Two sprung jaws grip a phone, and this body guides them. Measure from the middle of its back, with x across the phone and y toward it. Each jaw has two 2 mm rods at y = 3.5, at heights ±6.8 mm for the right jaw and ±12 for the left. From a jaw's face to the underside of the rod's head, 4.2 across and 1.3 thick, is 53 mm. Each rod carries a 3.1 mm spring that pulls its jaw in with 3.9 to 9.2 N. The faces of the shut jaws lie at x = ±27.5, and each must stop after 22.5 mm of travel. Each has a tongue, 6 x 2.8 mm and 3 long, at y = 1.7 to 4.5. The back bears on a 22 mm pad of the arm, held by an M4 bolt with a 7 mm hexagon head, pulled with 250 N, which must not turn. A plate closes the front at y = 6.5; its rails reach back to y = 5.7 over the heads and springs, and its tongues to y = 4.6 over the rods in the end walls. Plan for 100,000 a year.

Closed bores, 3.4 to 4.4 mm wide for the springs and heads and 52 mm long, would need core pins that bend, so every rod channel is open to the front and the plate closes it. ABS then moulds with one straight draw, and a short slide at each end forms the remaining holes.

The body is 55 mm long, as the shut jaws ask, 31 mm high and 6.5 mm deep. Each spring bears on a 3 mm end wall. In the opposite wall a 4.4 mm hole takes the rod's head when the jaw is shut, so the spring has 50 mm of length. The channels are 4.5 mm wide for the heads and narrow to 3.4 for the springs; that step catches the head after 22.5 mm.

A slot 7.2 mm wide runs along the middle and holds the bolt's flats. Under the head the back is built up to 3 mm. The head bears only on its washer face, which may be as small as 5.9 mm across, so 250 N on some 13 mm² is 20 MPa. That is about half the yield stress of ABS: it holds, but it creeps, and the bolt must then be tightened again. Pockets in both ends take the jaws' tongues.

CAD program (build123d, mm):

```python
"""Clamp body."""

from math import radians, tan
from build123d import *

DRAFT = 0.7
M4_CLEAR = 4.3
M4_FLATS = 7
CLAMP_HALF, CLAMP_H, CLAMP_T, PLATE_T = 27.5, 31, 8, 1.5
SEAM_Y = CLAMP_T - PLATE_T
ROD_D, ROD_Y, ROD_OUTER, ROD_INNER = 2, 3.5, 12, 6.8
ROD_HEAD_D = 4.2
ROD_PLAY = 0.2
RODS = [(1, ROD_INNER), (1, -ROD_INNER), (-1, ROD_OUTER), (-1, -ROD_OUTER)]  # the side of its jaw, and its height
BORE_D = ROD_HEAD_D + 0.2
END_WALL, BOLT_FLOOR, BOLT_SLOT = 3, 3, M4_FLATS + 0.2
SPRING_D = 3.1
TONGUE_Y = 1.7
TONGUE_T = 2.8
TONGUE_H = 6
GRIP_MIN, GRIP_MAX = 56, 100
JAW_GAP = GRIP_MIN - 1  # between the pads with the jaws shut, so that the narrowest phone is gripped too
JAW_TRAVEL = (GRIP_MAX - JAW_GAP) / 2
ROD_HEAD_X = CLAMP_HALF - 2  # under the head, with the jaws shut


class Block(BasePartObject):
    """A block between two values on each axis."""

    def __init__(self, x, y, z, mode=Mode.ADD):
        low = min(x), min(y), min(z)
        super().__init__(Solid.make_box(max(x) - low[0], max(y) - low[1], max(z) - low[2], Plane(low)), mode=mode)


class Post(BasePartObject):
    """A round post or cored hole, d across at height tip, that widens by its draft toward height root."""

    def __init__(self, d, tip, root, draft=DRAFT, mode=Mode.ADD):
        length, plane = abs(root - tip), Plane((0, 0, tip), x_dir=(1, 0, 0), z_dir=(0, 0, root - tip))
        wide = d / 2 + length * tan(radians(draft))
        super().__init__(Solid.make_cone(d / 2, wide, length, plane) if draft else Solid.make_cylinder(d / 2, length, plane), mode=mode)


class Pin(Post):
    """A plain cylinder between two heights."""

    def __init__(self, d, start, end, mode=Mode.ADD):
        super().__init__(d, start, end, 0, mode)


class Drafted(BasePartObject):
    """A wall or pocket with the sketch's outline at height root, that narrows by its draft toward height tip."""

    def __init__(self, sketch, root, tip, draft=DRAFT, mode=Mode.ADD):
        root_plane = Plane((0, 0, root), z_dir=(0, 0, tip - root))
        prism = Solid.extrude(sketch.face().moved(Pos(0, 0, root)), (0, 0, tip - root))
        sides = [face for face in prism.faces() if abs(face.normal_at().Z) < 0.5]
        super().__init__(prism.draft(sides, root_plane, draft), mode=mode)


def rounded_box(x, y, radius, grow=0):
    with BuildSketch() as outline:
        with Locations((sum(x) / 2, sum(y) / 2)):
            Rectangle(x[1] - x[0] + 2 * grow, y[1] - y[0] + 2 * grow)
        if radius:
            fillet(outline.vertices(), radius + grow)
    return outline.sketch


def facing_front(z):
    """The plane whose normal points toward the phone, along +y, at height z."""
    return Plane((0, 0, z), x_dir=(-1, 0, 0), z_dir=(0, 1, 0))


def along_x(side, z=0):
    """The plane whose normal points along the rods, to that side."""
    return Plane((0, 0, z), x_dir=(0, side, 0), z_dir=(side, 0, 0))


FROM_BACK = facing_front(0)


def clamp_hollow():
    """The four spring channels with their rod guides, open to the face, and the slot whose walls keep the roll bolt's head from turning."""
    inner = CLAMP_HALF - END_WALL
    with BuildPart() as hollow:
        for side, z in RODS:  # the step in a channel stops the rod's head at the widest grip
            stop = side * (JAW_TRAVEL - ROD_HEAD_X)
            for width, ends in ((BORE_D + 0.1, (stop, -side * inner)), (SPRING_D + 0.3, (stop - side, side * inner)), (ROD_D + ROD_PLAY + 0.1, (stop, side * (CLAMP_HALF + 1)))):
                with BuildPart(mode=Mode.PRIVATE) as channel:
                    with Locations(FROM_BACK):
                        Drafted(rounded_box(sorted(-x for x in ends), (z - width / 2, z + width / 2), 0), SEAM_Y, ROD_Y + 0.05 - width / 2)
                    fillet(channel.edges().filter_by(Axis.X).group_by(Axis.Y)[0], width / 2 - 0.2)
                add(channel.part)
        with Locations(FROM_BACK):
            Drafted(rounded_box((-inner, inner), (-BOLT_SLOT / 2, BOLT_SLOT / 2), 0.3), SEAM_Y, TONGUE_Y - 0.3)
    return hollow.part


def clamp_end_holes(reach):
    """The hole behind each rod's head, and the pockets for the jaws' tongues."""
    inner = CLAMP_HALF - END_WALL - 0.3
    with BuildPart() as holes:
        for side, z in RODS:
            with Locations(along_x(side, z) * Pos(side * ROD_Y, 0, 0)):
                Pin(BORE_D, -reach, -inner)
        for side in (-1, 1):
            Block((side * inner, side * reach), (TONGUE_Y - 0.2, TONGUE_Y + TONGUE_T + 0.2), (-TONGUE_H / 2 - 0.2, TONGUE_H / 2 + 0.2))
    return holes.part


half, slot = CLAMP_H / 2, BOLT_SLOT / 2
with BuildPart() as body:
    with BuildSketch(Plane.YZ) as section:
        Polygon((0, 0.15 - half), (SEAM_Y, -half), (SEAM_Y, half), (0, half - 0.15), align=None)
        fillet(section.vertices().group_by(Axis.X)[0], 2.6)
    extrude(amount=CLAMP_HALF, both=True)
    add(clamp_hollow(), mode=Mode.SUBTRACT)
    Block((-4.4, 4.4), (1, BOLT_FLOOR), (-slot - 0.2, slot + 0.2))
    with Locations(FROM_BACK):
        Pin(M4_CLEAR, 0, SEAM_Y, mode=Mode.SUBTRACT)
    add(clamp_end_holes(CLAMP_HALF), mode=Mode.SUBTRACT)

result = body.part
```
